Please design the ring that frames the touch keys on top of a robot vacuum cleaner. Take the deck's upper face as zero height and the key pad's axis as centre.

The key face is a disc 40 mm across and 2 mm thick, its underside at 3.5 mm. A 1 mm bevel leaves that underside 38 mm across. Two 4.6 mm bosses run down from it, 13 mm to either side of the axis, and screws hold them from below. Your ring carries the face and is trapped by it.

On the deck stands a round locating rib, 1 mm high and 42.2 mm across outside. The lid lies round your ring: its hole is 46.8 mm across, its top is at 5.5 mm, and it swings up past you.

Fingers press the keys with up to 20 N. The ring is in full view and must match the copper-coloured trim nearby. We need 100,000 a year.

The ring has to centre itself on the deck, carry the key face and stay clear of a moving lid. I make it 46 mm across, which leaves 0.4 mm to the lid's hole all round. Its foot is 42.4 mm inside and drops over the deck's rib with 0.1 mm to spare on each side.

An inner ledge, 1.2 mm thick, has its top at 3.5 mm and reaches in to a diameter of 37 mm. The key face bears on it over a band 0.5 mm wide, about 59 mm², so a 20 N press gives 0.34 MPa. The bosses pass well inside it.

The rim ends at 5.8 mm, 0.3 mm above the key face, and shields its edge. Both rim edges are rounded, 1.2 mm outside and 0.6 mm inside.

It is injection moulded in ABS, which takes paint well, and then painted copper. The tall walls lean slightly, so the ring leaves a plain two-part tool without slides.

The model, in build123d:

```python
"""Bezel."""

from build123d import *

WALL = 2
RIB = 1.2
DECK_Z = 67.5
LID_Z = 73
PAD_R = 23
FACE_R = 20


def outline(corners, radius=0):
    """A flat face through corners (x, y) or (x, y, radius)."""
    with BuildSketch() as sketch:
        Polygon(*[corner[:2] for corner in corners], align=None)
        for x, y, *own in corners:
            if round_by := own[0] if own else radius:
                fillet(sketch.vertices().sort_by_distance((x, y, 0))[0], round_by)
    return sketch.face()


def turned(section):
    """A section of (radius, z), as a face or its corners, turned about z."""
    return Solid.revolve(Plane.XZ * (section if isinstance(section, Face) else outline(section)), 360, Axis.Z)


seat = LID_Z - WALL - DECK_Z
top = seat + WALL + 0.3
with BuildPart() as bezel:
    add(turned([(PAD_R - 1.8, 0), (PAD_R, 0), (PAD_R - 0.1, top, 1.2), (FACE_R + 0.15, top, 0.6), (FACE_R + 0.1, seat), (FACE_R - 1.5, seat), (FACE_R - 1.5, seat - RIB), (PAD_R - 1.85, seat - RIB)]))

result = bezel.part
```
